Three of a transfer switch's four poles sit in this housing, which a plate closes from behind. Datum: middle of its back; x runs toward the fourth pole.
- Poles at x -23, 0, 23: 400 V, 6 kV impulse, switching arcs.
- Terminal cages at y ±30: 14 wide, 12 long, z 2.5 to 26.5. Their screws take 3.5 N m from a 4 mm key and open to z 42.3. Cables enter along y.
- A contact carrier, 8 thick, slides 5.4 in z on y 0 and runs on into the fourth pole at x 35.5.
- A snap mechanism stands on z 32.5, fixed at x -23, -4 and 27, y ±13. Contact springs and an opening spring pull it forward with 4 x 18 + 3.6 = 75.6 N. Its links reach the carrier at x 3.3 to 19.7, with a 7.8 roller at x 11.5 that takes side thrust.
- Base and plate: fixing points x ±11.5, y ±30. The plate's guards fill the cable mouths up to z 21.5, but for a port 8.6 wide in each.
- A cover over the mechanism hooks into the towers' facing walls at x ±27, under z 37. Its end plate stands at x 32.7.
- The fourth pole, the neutral, locates on this housing with two tongues, 8 wide and 1.1 thick, at x 35.5, y ±30.
- No finger may reach live metal from the front.
- 40,000 a year.

Arcs burn inside, and neighbouring cages stand only 23 - 14 = 9 apart. Flame-retardant, glass-filled polyamide insulates here, and one moulding makes all three chambers with their partitions.

Each pole has its own barriers, about 2 thick at the front, which reach 9.8 beyond the cable faces. A gap between neighbouring barriers lengthens the surface path from cable to cable.

The terminal towers rise to z 45 to cover the opened screws. Their 5 mm holes pass the key but no finger. The cable mouths, 12 wide and 24.5 high, could let one in, so the plate's guards must fill them; a slit of 3 stays open above each guard. Between the towers the front steps down to z 32.5 for the mechanism.

A tightened screw tries to turn its cage. Four ribs beside each cage prevent that; two of them, diagonally opposite, take 3500/(2 x 5) = 350 N each.

A slot, 8.7 wide at the back, guides the carrier. The roller runs in an 8.3 window, so the housing takes its side thrust. The mechanism's screw holes end blind, with a 1.5 floor between screw and live chamber.

CAD program (build123d, mm):

```python
"""Pole housing."""

import math
from build123d import *

DRAFT = 0.5
WALL = 2
BLEND, ROOT = 0.8, 0.5  # radii of a moulding's inside corners, and at the foot of its ribs and bosses
PILOT = 2.3  # hole for a 2.9 thread-forming screw
CLEAR = 3.4
SCREW_BOSS_D = 6.4
RIB_T = 1.6
GATE_ROOM = 0.6  # over what is left of a gate
END_PLATE_GATE = (1.2, 3)
POLE_PITCH = 23
BLOCK_W = 71
POLE_XS = (-POLE_PITCH, 0, POLE_PITCH)
BLOCK_H, BLOCK_DEPTH = 81, 45
BARRIER_H, BARRIER_DEPTH, BARRIER_T, BARRIER_GAP = 101.4, 39.5, 1.8, 2
CORNER_STEP, CORNER_Y = 2, 38  # rebates at two opposite corners
WAIST_H, WAIST_DEPTH = 41, 32.5
WAIST_GROOVE_Y, WAIST_GROOVE_L = 12.8, 13.6
TERMINAL_Y = 30
KEY_HOLE, RING_OUT, RING_IN, RING_DEPTH = 5, 10, 7.8, 1.2
GROOVE_X, GROOVE_W, GROOVE_DEPTH = 7.7, 1.4, 2.3
GROOVE_FOOT, GROOVE_TOP, GROOVE_SHORT_TOP, CROSS_GROOVE_W = 22.7, 38.6, 36, 1
END_GROOVE_X = 33.1
EDGE_GROOVE_X = 34.6
TONGUE_H, TONGUE_T = 8, 1.1  # locates the neutral pole on the three-pole block
FACE_WALL = 3.6
WAIST_CEILING, TOWER_CEILING = WAIST_DEPTH - WALL, BLOCK_DEPTH - FACE_WALL
MOUTH_W, MOUTH_TOP, MOUTH_R = 12, 24.5, 2
CHAMBER_W = 19.2
CHAMBER_H = 77
CHAMBER_R = 3
BACK_RIM, BACK_R = 1.6, 4  # wall beside the back plate, and its corners
PILOT_START = 13
PILOT_END = 24
SLOT_W = 8.7  # guide of the carrier
CURTAIN_W = 13.8
CURTAIN_FOOT = 19.5
SILL_L = 4.3
CAGE_RIB_Y, CAGE_RIB_T, CAGE_RIB_FOOT = 3.9, 2.2, 7  # four ribs of the housing take a screw's 3.5 N m off its cage, two at a time with 350 N each
CAGE_W = 14
CAGE_H = 24
CAGE_Z = 2.5
CAGE_PLAY = 0.2
SCREW_TOP = 42.3
SCREW_GUIDE_D = 11.2
SCREW_GUIDE_BORE = 8.6
SCREW_STOP = 42.5
CHUTE_START = 10
CARRIER_T = 8
CARRIER_FOOT = 11.6
SNAP_X = POLE_PITCH / 2  # over a partition, in the middle of the contact load
FRAME_INSIDE = 16.4
FRAME_SCREW_X = 15.5
FRAME_SCREW_Y = 13
FRAME_SCREWS = [(side * FRAME_SCREW_X, up * FRAME_SCREW_Y) for side in (-1, 1) for up in (-1, 1)]
BRACKET_SCREWS = [(-POLE_PITCH, up * FRAME_SCREW_Y) for up in (-1, 1)]
ROLLER_L = 6
TOGGLE_WINDOW, SEAT_FOOT = (6, 19.9), 22.3  # in the pole housing
COVER_END = 32.7
COVER_CATCH_Z = 37
COVER_CATCH_L = 12
COVER_CATCH_H = 3.2
COVER_CATCH_DEPTH = 0.6
END_PLATE_GATE_Y = 7.5  # at its foot, over the pole housing's end wall
CUT = Mode.SUBTRACT
SIDES = (-1, 1)
MIDDLE = [(0, 0)]


def stand(outline, places, start, end, mode, draft, edge=0, blend=0, root=0):
    """An outline of the XY plane, extruded at each place from start to end, forward or backward.

    Edge rounds its far edges, blend its sides' edges with them, and root flares its foot.
    """
    with BuildPart(mode=Mode.PRIVATE) as feature:
        extrude(outline, amount=abs(end - start), taper=draft)
        if edge:
            fillet(feature.edges().group_by(Axis.Z)[-1], edge)
        if blend:
            fillet(feature.edges() - feature.edges().group_by(Axis.Z)[0], blend)
        if root:
            size = outline.bounding_box().size
            Box(size.X + 4 * root, size.Y + 4 * root, root, align=(Align.CENTER, Align.CENTER, Align.MAX))
            fillet(feature.faces().filter_by(Plane.XY).sort_by(Axis.Z)[1].inner_wires().edges(), root)
            split(bisect_by=Plane.XY)
    add([Location((x, y, start), (0 if end > start else 180, 0, 0)) * feature.part for x, y in places], mode=mode)


def pad(places, width, height, start, end, mode=Mode.ADD, draft=DRAFT, corner=0, **radii):
    """A rectangle at each place, extruded along Z."""
    with BuildSketch() as outline:
        if corner:
            RectangleRounded(width, height, corner)
        else:
            Rectangle(width, height)
    stand(outline.sketch, places, start, end, mode, draft, **radii)


def boss(places, diameter, start, end, mode=Mode.ADD, draft=DRAFT, **radii):
    """A circle at each place, extruded along Z."""
    with BuildSketch() as outline:
        Circle(diameter / 2)
    stand(outline.sketch, places, start, end, mode, draft, **radii)


def bore(places, diameter, start, end):
    boss(places, diameter, start, end, CUT, 0)


def window(places, width, height, start, end, corner=0):
    pad(places, width, height, start, end, CUT, 0, corner)


def gate_pocket(places, gate, face):
    """Takes what is left of the gate of a moulding that stands on this face."""
    pad(places, *[size + GATE_ROOM for size in gate], face, face - GATE_ROOM, CUT, corner=ROOT)


def both_ends(xs, y):
    return [(x, up * y) for x in xs for up in (1, -1)]


def opposite(x, y):
    return [(x, y), (-x, -y)]


def pole_shell(width, poles, chamber_w):
    """Towers, barriers, chambers and terminal faces."""
    half = width / 2 - BLOCK_DEPTH * math.tan(math.radians(DRAFT))
    partitions = [x + POLE_PITCH / 2 for x in poles[:-1]]
    lefts = [-half + BARRIER_T] + [x + BARRIER_GAP / 2 + BARRIER_T for x in partitions]
    rights = [x - BARRIER_GAP / 2 - BARRIER_T for x in partitions] + [half - CORNER_STEP - BARRIER_T]
    well_y, well_l, terminals = BARRIER_H / 2, BARRIER_H - BLOCK_H, both_ends(poles, TERMINAL_Y)
    rib_l = (chamber_w - CAGE_W) / 2 + ROOT
    with BuildPart() as chamber:  # open to the back
        pad(MIDDLE, chamber_w, CHAMBER_H, WALL, TOWER_CEILING, corner=CHAMBER_R)
        pad(MIDDLE, 2 * chamber_w, WAIST_H + 2 * WALL, TOWER_CEILING, WAIST_CEILING, CUT)
        fillet([edge for edge in chamber.edges() if edge.center().Z > WAIST_CEILING + 1 or (edge.center().Z > WAIST_CEILING - 1 and abs(edge.center().X) > 1)], BLEND)
    with BuildPart() as shell:
        pad(MIDDLE, width, BARRIER_H, 0, BLOCK_DEPTH)
        pad(both_ends([0], well_y), width + 2, well_l, BLOCK_DEPTH, BARRIER_DEPTH, CUT)
        for left, right in zip(lefts, rights):
            pad(opposite((left + right) / 2, well_y), right - left, well_l, BLOCK_DEPTH, 0, CUT, corner=1)
        pad(opposite(half, well_y), 2 * CORNER_STEP, 2 * (well_y - CORNER_Y), BLOCK_DEPTH, 0, CUT, corner=BLEND)
        if partitions:
            pad(both_ends(partitions, well_y), BARRIER_GAP, well_l + 1, BLOCK_DEPTH, 0, CUT, corner=BLEND)
        pad(MIDDLE, width + 4, WAIST_H, BLOCK_DEPTH, WAIST_DEPTH, CUT, edge=ROOT)
        window(MIDDLE, width - 2 * BACK_RIM, CHAMBER_H + 0.2, 0, WALL, corner=BACK_R)
        with Locations(*[(x, 0) for x in poles]):
            add(chamber.part, mode=CUT)
        boss(terminals, SCREW_GUIDE_D, TOWER_CEILING, CAGE_Z + CAGE_H + CAGE_PLAY)  # holds the cage down
        boss(terminals, SCREW_GUIDE_BORE, CAGE_Z + CAGE_H, SCREW_STOP, CUT)
        pad(both_ends(poles, CHUTE_START + RIB_T / 2), CURTAIN_W, RIB_T, WAIST_CEILING, CURTAIN_FOOT)
        for y in (TERMINAL_Y - CAGE_RIB_Y, TERMINAL_Y + CAGE_RIB_Y):  # keep the cages from turning
            pad(both_ends([x + way * (CAGE_W + rib_l) / 2 for x in poles for way in SIDES], y), rib_l, CAGE_RIB_T, TOWER_CEILING, CAGE_RIB_FOOT)
        # Cable mouths
        pad(both_ends(poles, BLOCK_H / 2), MOUTH_W, 2 * SILL_L - 0.4, 0, MOUTH_TOP, CUT, edge=MOUTH_R)
        # Terminal faces
        bore(terminals, KEY_HOLE, SCREW_TOP, BLOCK_DEPTH)
        with BuildSketch(Plane.XY.offset(BLOCK_DEPTH)):
            with Locations(*terminals):
                Circle(RING_OUT / 2)
                Circle(RING_IN / 2, mode=CUT)
            with Locations(*both_ends(poles, GROOVE_FOOT + CROSS_GROOVE_W / 2)):
                Rectangle(2 * GROOVE_X, CROSS_GROOVE_W)
        extrude(amount=-RING_DEPTH, mode=CUT)
        face_groove(both_ends([x + way * GROOVE_X for x in poles for way in SIDES], 1), GROOVE_TOP)
    return shell.part


def face_groove(places, top, depth=GROOVE_DEPTH):
    """Upright grooves in the terminal faces; a place is x, and 1 for the upper face or -1 for the lower."""
    pad([(x, up * (GROOVE_FOOT + top) / 2) for x, up in places], GROOVE_W, top - GROOVE_FOOT, BLOCK_DEPTH, BLOCK_DEPTH - depth, CUT)


def stepped_pilot(places, end):
    boss(places, PILOT + 0.1, PILOT_START, end, CUT)
    boss(places, CLEAR - 0.2, WALL, PILOT_START, CUT)


partitions = (-POLE_PITCH / 2, POLE_PITCH / 2)
screws = both_ends(partitions, TERMINAL_Y)
seats = [(SNAP_X + x, y) for x, y in FRAME_SCREWS] + BRACKET_SCREWS
shell = pole_shell(BLOCK_W, POLE_XS, CHAMBER_W)
with BuildPart() as housing:
    add(shell)
    boss(screws, SCREW_BOSS_D + 0.6, TOWER_CEILING, WALL)
    stepped_pilot(screws, PILOT_END)
    for reach, floor in ((GROOVE_FOOT, PILOT_END + WALL), (TERMINAL_Y + SCREW_BOSS_D / 2 + 1, 2 * WALL)):  # the gaps between the poles run on into the partitions
        pad([(x, math.copysign(BARRIER_H / 2, y)) for x, y in screws], BARRIER_GAP, BARRIER_H - 2 * reach, BLOCK_DEPTH, floor, CUT)
    face_groove([(-END_GROOVE_X, -1), (EDGE_GROOVE_X, 1)], GROOVE_SHORT_TOP)
    face_groove(opposite(-EDGE_GROOVE_X, 1), GROOVE_TOP)
    pad(both_ends([BLOCK_W / 2], TERMINAL_Y), 2 * TONGUE_T + 1, TONGUE_H + 1, BLOCK_DEPTH, 0, CUT)
    # Grooves that core the partitions, guide of the carrier, window of the toggle, seats of the mechanism, catches of the cover
    pad(both_ends(partitions, WAIST_GROOVE_Y), RIB_T, WAIST_GROOVE_L, WAIST_DEPTH, WAIST_DEPTH - 3 * RIB_T, CUT)
    pad([(POLE_PITCH / 2, 0)], BLOCK_W, SLOT_W, 0, WAIST_CEILING, CUT)
    window([(SNAP_X + way * (FRAME_INSIDE - TOGGLE_WINDOW[0]) / 2, 0) for way in SIDES], *TOGGLE_WINDOW, WAIST_CEILING - BLEND, WAIST_DEPTH, corner=BLEND)
    window([(SNAP_X, 0)], ROLLER_L, CARRIER_T + 0.3, CARRIER_FOOT, WAIST_DEPTH)
    boss(seats, SCREW_BOSS_D - 0.5, WAIST_CEILING, SEAT_FOOT)
    bore(seats, PILOT, SEAT_FOOT + 1.5, WAIST_DEPTH)
    gate_pocket([(COVER_END + END_PLATE_GATE[0] / 2, END_PLATE_GATE_Y)], END_PLATE_GATE, WAIST_DEPTH)
    with BuildSketch(*[Plane((way * BLOCK_W / 2, 0, COVER_CATCH_Z - COVER_CATCH_H / 2), x_dir=(0, 1, 0), z_dir=(-way, 0, 0)) for way in SIDES]):
        Rectangle(WAIST_H + 2 * COVER_CATCH_DEPTH, COVER_CATCH_H)
    extrude(amount=COVER_CATCH_L, mode=CUT)

result = housing.part
```
